A robot vacuum's sprung bumper moves back 3 mm when it hits something. This lever, at the left as seen from the front, pushes the bumper out again and tells the electronics that it was struck. Datum: the lever's vertical pivot axis, x toward the robot's middle, y rearward, z up.

- Pivot: a fixed acetal sleeve 7 mm across, with room for the lever from z −0.2 to 2.2.
- Bumper: its upright inner wall, of radius 147.4 about (72, 104), is touched near (21.6, −34.5).
- Spring: 4 mm outside, 3.3 inside, along y, its front end at (15, 3.5), z 1. It pushes forward with 1.2 N at rest and about 1.6 N at full travel.
- Light barrier: slot 3 mm wide in x, centred on (28, 0.2), open from z −5.2 up to its top at −1. The beam is blocked at rest and free when the bumper is struck.
- Indoors, dusty, never greased. 100,000 a year.

Three things have to happen in one plane round one pivot, so the lever is a flat plate 2 mm thick with two limbs and a finger. Acetal slides dry on the bumper, and the flat shape moulds without slides. On the sleeve it meets its own kind, a pair that wears faster and can squeak when dry; with under 1 N on the pivot and 0.3 mm of sliding a stroke, the wear stays slight.

The bore is 7.25 for the 7 mm sleeve, in a hub 11 across. The limb to the bumper tapers from 8 to 5 mm and ends in a nose of radius 2.5, which slides along the wall as the lever turns. The wall's push acts 32 mm from the pivot, so 3 mm of travel turns the lever by 5°.

The second limb carries a flag 1.2 thick that hangs 4.4 down into the barrier, with 0.9 free on each side. At 28 mm from the pivot, 5° moves it 2.5 mm, and its edge then stands 1.2 past the beam.

A finger 2.4 × 2 reaches 5 mm into the spring. Its diagonal is 3.1, so it fits the 3.3 bore and keeps the spring from slipping off.

The model, in FreeCAD:

```python
"""Bumper arm left."""

import math
import FreeCAD as App
import Part
from FreeCAD import Vector

DRAFT, FINE_DRAFT = 1, 0.6  # walls; ribs and bores
WALL = 2
RADIUS = 150
SLEEVE_D = 7
ARM_PIVOT, ARM_NOSE, ARM_FLAG, ARM_SPRING_X = (72, -104), 20, (44, -102), 57
ARM_SPRING_Y = -100.5


def polar(radius, angle):
    return radius * math.cos(math.radians(angle)), radius * math.sin(math.radians(angle))


def lean(height, angle):
    return height * math.tan(math.radians(angle))


def rectangle(x0, x1, y0, y1, z):
    return Part.makePolygon([Vector(x0, y0, z), Vector(x1, y0, z), Vector(x1, y1, z), Vector(x0, y1, z), Vector(x0, y0, z)])


def chain(length, r0, r1):
    """The outline of a lever along x that narrows from r0 at the origin to a round end r1."""
    s = (r0 - r1) / length
    c = math.sqrt(1 - s * s)
    a, b = Vector(r0 * s, -r0 * c, 0), Vector(length + r1 * s, -r1 * c, 0)
    d, e = Vector(length + r1 * s, r1 * c, 0), Vector(r0 * s, r0 * c, 0)
    return Part.Face(Part.Wire([
        Part.LineSegment(a, b).toShape(),
        Part.Arc(b, Vector(length + r1, 0, 0), d).toShape(),
        Part.LineSegment(d, e).toShape(),
        Part.LineSegment(e, a).toShape(),
    ]))


def block(x0, x1, y0, y1, z0, z1, angle=DRAFT):
    """Stands the rectangle at z0 and narrows it toward z1."""
    d = lean(abs(z1 - z0), angle)
    return Part.makeLoft([rectangle(x0, x1, y0, y1, z0), rectangle(x0 + d, x1 - d, y0 + d, y1 - d, z1)], True, True)


def make_bumper_arm_right():
    """A bell crank about the origin: the bumper pushes its nose, and its flag leaves the light barrier."""
    (px, py), nose_r = ARM_PIVOT, 2.5
    nx, ny = polar(RADIUS - 0.6 - WALL - nose_r, ARM_NOSE - 90)
    fx, fy, sx, sy = ARM_FLAG[0] - px, ARM_FLAG[1] - py, ARM_SPRING_X - px, ARM_SPRING_Y - py

    hub = Part.makeCylinder(SLEEVE_D / 2 + 2, WALL)
    lever = chain(math.hypot(nx - px, ny - py), 4, nose_r).extrude(Vector(0, 0, WALL))
    arm = hub.fuse(lever)
    arm.rotate(Vector(0, 0, 0), Vector(0, 0, 1), math.degrees(math.atan2(ny - py, nx - px)))

    arm = arm.multiFuse([
        Part.makeBox(2 - fx, sy + 2.5, WALL, Vector(fx - 2, -2.5, 0)),
        Part.makeBox(2.4, sy + 5, WALL, Vector(sx - 1.2, 0, 0)),
        block(fx - 0.6, fx + 0.6, fy - 3, fy + 0.6, 0, -4.4),
    ]).removeSplitter()

    bore_r = (SLEEVE_D + 0.25) / 2
    return arm.cut(Part.makeCone(bore_r, bore_r - lean(WALL, FINE_DRAFT), WALL))


result = make_bumper_arm_right().mirror(Vector(0, 0, 0), Vector(1, 0, 0))
Part.show(result)
```
